Two side walls press on the goods in a pallet changer. Each is a 4 mm steel sheet, 1,070 mm deep and 1,690 mm high, with a frame welded to its outer side. The part wanted here is the horizontal member along the sheet's top or bottom edge.

- Its outer side is flush with the sheet's edge over the full 1,070 mm.
- At both corners it meets uprights of 50 mm square tube, whose ends are cut at 45°.
- Each wall's ram pulls with 4.4 kN, and chains link the two walls. When off-centre goods stop one wall first, it takes both rams' force and presses with up to 8.8 kN. In the worst case one hard corner of the goods puts all of it on the middle of this member.
- The frame moves with the wall, so weight counts.
- Each machine has four, which makes 160 a year. They work indoors.

Taken as a beam between the uprights, 1,020 mm apart on centres, the member sees 8.8 kN × 1.02 m / 4 = 2.24 kN m. Square tube of 50 × 50 × 3 mm has a section modulus of about 7.8 cm³, so the stress is some 288 MPa. That is inside the 355 MPa yield of S355 by a factor of 1.2, with no help counted from the sheet. A 4 mm wall, with about 9.5 cm³, would bring the stress down to some 236 MPa, a factor of 1.5, but add about 1.2 kg of moving weight to each member. As 3 mm holds in the worst case, I stay with it.

The uprights arrive with 45° ends, so I mitre both ends to match. That closes the tube at the corners without caps. The long side is 1,070 mm and lies on the sheet's edge; the short side is 970 mm. One saw setting serves top and bottom of both walls. The frame is painted after welding.

CAD program (FreeCAD, mm):

```python
"""Wall rail, drawn along z about its middle; its long side, at +x, goes on the sheet's edge."""

import math
import FreeCAD as App
import Part
from FreeCAD import Vector

RIB = (50, 50, 3)  # w, h, wall
WALL_FRONT = -1335
WALL_BACK = -265
WALL_RAIL = (RIB, WALL_BACK - WALL_FRONT - RIB[0], -45, 45)  # section, centre-line length, mitres in degrees


def rounded_bar(w, h, radius, length):
    """A bar along z about the origin, with its long edges rounded."""
    bar = Part.makeBox(w, h, length, Vector(-w / 2, -h / 2, -length / 2))
    long_edges = [e for e in bar.Edges if e.BoundBox.ZLength > length / 2]
    return bar.makeFillet(radius, long_edges)


section, length, start, end = WALL_RAIL
w, h, wall = section
corner_radius = 2 * wall

stock = length + 4 * w
outside = rounded_bar(w, h, corner_radius, stock)
inside = rounded_bar(w - 2 * wall, h - 2 * wall, corner_radius - wall, stock)
tube = outside.cut(inside)


def mitred(x, z, mitre):
    """The point at x on the mitre that crosses the centre line at z."""
    return Vector(x, -h, z + x * math.tan(math.radians(mitre)))


outline = Part.makePolygon([
    mitred(-w, -length / 2, start),
    mitred(w, -length / 2, start),
    mitred(w, length / 2, end),
    mitred(-w, length / 2, end),
    mitred(-w, -length / 2, start),
])
keep = Part.Face(outline).extrude(Vector(0, 2 * h, 0))

result = tube.common(keep)
Part.show(result)
```
